A lever in a pipe press jaw swings about 20 degrees on this pin, and at full press it loads the pin with 123 kN. Distances are along the pin from the lever's middle plane.

- Lever: 20 mm wide, 18 mm bore, carrying the load in the middle.
- Two plates: 18 mm holes, from 10.2 to 16.2 mm on each side, sharing the reaction equally.
- The pin also keeps the plates from spreading. It must come out again, since the plates are renewed every year.
- Room outside each plate: 4.5 mm high, within a 27.5 mm circle round the pin.
- Greased, on damp and dusty sites; 10,000 full presses a year.

Yearly need: 10,000 pins.

Each end passes 61.5 kN into a plate. At 17.95 mm diameter the shear is 61,500 / 253 = 243 MPa. Bending is the harder case: with the load spread evenly over lever and plates, 61.5 × (3 + 0.2 + 5) = 504 kN·mm, or about 890 MPa. That calls for a hardened steel, so the pin is 42CrMo4 at 54 HRC.

It is turned from bar, hardened, ground on one plain diameter and blackened. The 0.05 mm of play in the 18 mm bores lets the lever swing.

Retaining rings to DIN 471 hold the plates and come off with pliers. Their grooves, 17 mm in diameter and 1.3 mm wide, start 16.2 mm from the middle, level with the plates' outer faces. The shaft is therefore at full diameter wherever it carries load. A length of 38 mm leaves 1.5 mm beyond each groove, including a 0.5 mm chamfer, and stands 2.8 mm out of the plate.

The model, in CadQuery:

```python
"""Pivot pin."""

import cadquery as cq

PIVOT_D = 18
LEVER_T = 20  # over the faced lands
PLATE_T, END_PLAY = 6, 0.2
PIN_D, PIN_L, PIN_CHAMFER = PIVOT_D - 0.05, 38, 0.5
RING_GROOVE_D = 17
RING_GROOVE_W = 1.3
PLATE_IN = LEVER_T / 2 + END_PLAY
PLATE_OUT = PLATE_IN + PLATE_T

groove = (
    cq.Workplane("XY")
    .workplane(offset=PLATE_OUT)
    .circle(PIVOT_D / 2)
    .circle(RING_GROOVE_D / 2)
    .extrude(RING_GROOVE_W)
)

pin = (
    cq.Workplane("XY")
    .cylinder(PIN_L, PIN_D / 2)
    .edges("%CIRCLE")
    .chamfer(PIN_CHAMFER)
    .cut(groove)
    .cut(groove.mirror("XY"))
)

result = pin
```
